A conveyor carries paper sheets into a machine cabinet through an opening much larger than the sheets need. Close the rest, so that no hand reaches the robot inside, but let operators look in.

Heights are from the floor, widths from the belt's middle. The opening reaches 391 mm to one side and 350 mm to the other, from 396 to 731 mm high. The conveyor is already in place when the guard is fitted. It is 220 mm wide to each side; its belt runs at 582 mm and returns at about 506 mm. Sheets are thin, with wet glue on top.

Threaded M6 posts stand ready just inside, at 60 and 360 mm to each side, at heights of 385 and 847.5 mm. At the opening's height, the robot stays 300 mm or more behind them. Temperature varies by up to 30 °C. The guard is to be two equal halves: 120 halves a year.

Operators must see through it and a hand may hit it, so I use 8 mm smoked polycarbonate, routed from sheet.

Each half starts 0.5 mm from the belt's middle and reaches 430 mm out, from 368 to 867 mm high. It laps the opening by at least 28 mm and reaches all four posts. Front and back are alike, so the same half, turned round, fits the other side.

The cut-out leaves 6 mm beside the conveyor and about 10 mm under the returning belt. Its upper edge is at 597 mm, 15 mm over the belt: enough for a sheet with wet glue, too little for a hand.

Polycarbonate grows about 0.07 mm per metre and degree. Over the 462.5 mm between the rows, 30 °C gives 1 mm. The holes are therefore 7.5 mm for M6 screws, 1.5 mm of play in each. Inner corners are rounded to 6 mm against cracks.

The part in FreeCAD (millimetres):

```python
"""Infeed guard. One half, from the belt's middle along x; it leaves the sheet a slot of 15, which no hand passes."""

import FreeCAD as App
import Part
from FreeCAD import Vector

WAIST = 897
SKIN = 1.5
SHUT_LINE = 0.5
INFEED_WALL, INFEED_HALF, INFEED_Z = 8, 430, (368, 867)  # the smoked guard behind the opening
INFEED_WAY = (226, 496, 597)  # round the conveyor: half width, sill and head
INFEED_SCREWS = (60, 360)
INFEED_UP = 20
TUBE = 80
WAIST_PLATE = 8
FRAME_TOP = WAIST - SKIN - WAIST_PLATE
BEARER_TOP = 405


def rounded_plate(x, z, r):
    """A plate as thick as the guard, between two x and two z, with its corners rounded."""
    plate = Part.makeBox(x[1] - x[0], INFEED_WALL, z[1] - z[0], Vector(x[0], -INFEED_WALL / 2, z[0]))
    corners = [e for e in plate.Edges if abs(e.CenterOfMass.y) < 0.01]
    return plate.makeFillet(r, corners)


def drill(shape, points, y, d, depth):
    """Holes into the face that looks toward -y, at points in x and z."""
    return shape.cut([Part.makeCylinder(d / 2, depth, Vector(px, y, pz), Vector(0, 1, 0)) for px, pz in points])


INFEED_HOLE = 7.5
INFEED_HOLES = [(x, z) for x in INFEED_SCREWS for z in (FRAME_TOP - TUBE / 2, BEARER_TOP - TUBE / 2 + INFEED_UP)]

half, sill, head = INFEED_WAY
guard = rounded_plate((SHUT_LINE, INFEED_HALF), INFEED_Z, 5)
guard = guard.cut(rounded_plate((-half, half), (sill, head), 6))
guard = drill(guard, INFEED_HOLES, -INFEED_WALL / 2, INFEED_HOLE, INFEED_WALL)  # wide, as the sheet swells

result = guard
Part.show(result)
```
